- This plate hangs a double sack gripper from a robot. Datum: centre of its upper face.
- Above: a 160 mm tool flange with six M10 threads on a 125 mm circle, the first 30° off the x axis, and a 10 mm diamond dowel at x = 62.5, whose two lands face ±y and are 9.98 mm across.
- A separate ring, 69.96 mm across and 9 mm deep, centres the plate on that flange.
- Below: four steel posts at x = ±150, y = ±100, each 25.4 × 50.8 mm with an M10 thread in its middle.
- Valve shelves begin at x = ±250.
- Load: 110 kg, doubled when the arm brakes, on the posts.
- Everything here counts as payload. 300 a year.

The posts stand well outside the tool flange, so the plate bends between them. Two posts at x = 150 pull with 110 × 9.81 × 2 / 2 = 1,080 N. Across the screw holes at x = 54 that gives 104 N m on about 4,200 mm³, or 25 MPa. Aluminium 6061 of 9.53 mm carries this at a third of steel's weight.

It is 460 × 300 mm, which covers the posts and stays 20 mm short of the valve shelves. The plate is sawn from rolled plate that is already flat. Only the 70 mm centring bore is milled and bored, and it then locates the drill jig.

Ten plain 11 mm holes take the M10 screws: six from below into the flange, four from above into the posts. The dowel's hole is reamed to 10.03 mm, which leaves the lands 0.05 mm of play, so the gripper goes back on at the same angle by hand.

The model, in build123d:

```python
"""Top plate."""

from collections import namedtuple
from build123d import *

Drilling = namedtuple("Drilling", "at along d depth flat tap pitch thread sink ream", defaults=(False, 0, 0, 0, 0, False))
Seat = namedtuple("Seat", "at out pad steps cored", defaults=((), 0))  # a faced pad's radius, its bores (d, depth), the hole as cast
Circle_of = namedtuple("Circle_of", "d count size")  # a circle of screws
X = Vector(1, 0, 0)
Z = Vector(0, 0, 1)
SIDES = (1, -1)
LEAD_IN = 0.8
CLEARANCE = {3: 3.2, 4: 4.5, 6: 6.6, 8: 9, 10: 11, 12: 13.5, 16: 17.5, 20: 22}
DOWEL = 10
DOWEL_FREE = 0.03
TOOL_SCREWS = Circle_of(125, 6, 10)
TOP_PLATE = (460, 300, 9.53)
TOP_PLATE_BORE = 70
BEAM_Y = 100
POSTS = [(x, s * BEAM_Y) for x in (-150, 150) for s in SIDES]


def around(screws, z=0):
    """The places of a circle of screws, the first half a pitch off the x axis."""
    return [Vector(screws.d / 2, 0, z).rotate(Axis.Z, (k + 0.5) * 360 / screws.count) for k in range(screws.count)]


def cleared(at, along, size, depth):
    return Drilling(Vector(at), along, CLEARANCE[size], depth)


def reamed(at, along, d, depth):
    return Drilling(Vector(at), along, d, depth, ream=True)


DOWEL_AT = X * (TOOL_SCREWS.d / 2)
TOP_PLATE_HOLES = [*(cleared(p, -Z, 10, TOP_PLATE[2] + 1) for p in [*around(TOOL_SCREWS), *POSTS]), reamed(DOWEL_AT, -Z, DOWEL + DOWEL_FREE, TOP_PLATE[2] + 1)]
TOP_PLATE_SEAT = Seat(Vector(), Z, 0, [(TOP_PLATE_BORE, TOP_PLATE[2] + 0.5)])


def spun(points, at=(0, 0, 0), along=Z):
    """A profile of (radius, height) turned about an axis."""
    section = Face(Wire.make_polygon([(r, 0, z) for r, z in points]))
    return Plane(at, z_dir=along).location * Solid.revolve(section, 360, Axis.Z)


def cut(*solids):
    add(list(solids), mode=Mode.SUBTRACT)


def drill(holes):
    """Drilled holes end in the drill's point; threads stand at their major diameter."""
    for d in dict.fromkeys(h.d for h in holes):
        tools = []
        for h in (h for h in holes if h.d == d):
            mouth = [(0, 0), (h.tap / 2, 0), (h.tap / 2, h.thread), (d / 2, h.thread)] if h.tap else [(0, -1), (h.sink / 2 + 1, -1), (d / 2, (h.sink - d) / 2)] if h.sink else [(0, 0), (d / 2, 0)]
            tools.append(spun([*mouth, (d / 2, h.depth), (0, h.depth + (0 if h.flat else 0.3 * d))], h.at, h.along))
        cut(*tools)


def bore(seats):
    """Stepped bores with a lead-in."""
    for s in (s for s in seats if s.steps):
        points, top = [(0, 0), (s.steps[0][0] / 2 + LEAD_IN, 0)], LEAD_IN
        for d, depth in s.steps:
            points, top = [*points, (d / 2, -top), (d / 2, -depth)], depth
        cut(spun([*points, (0, -top)], s.at, s.out))


with BuildPart() as plate:
    Box(*TOP_PLATE, align=(Align.CENTER, Align.CENTER, Align.MAX))
    bore([TOP_PLATE_SEAT])
    drill(TOP_PLATE_HOLES)

result = plate.part
```
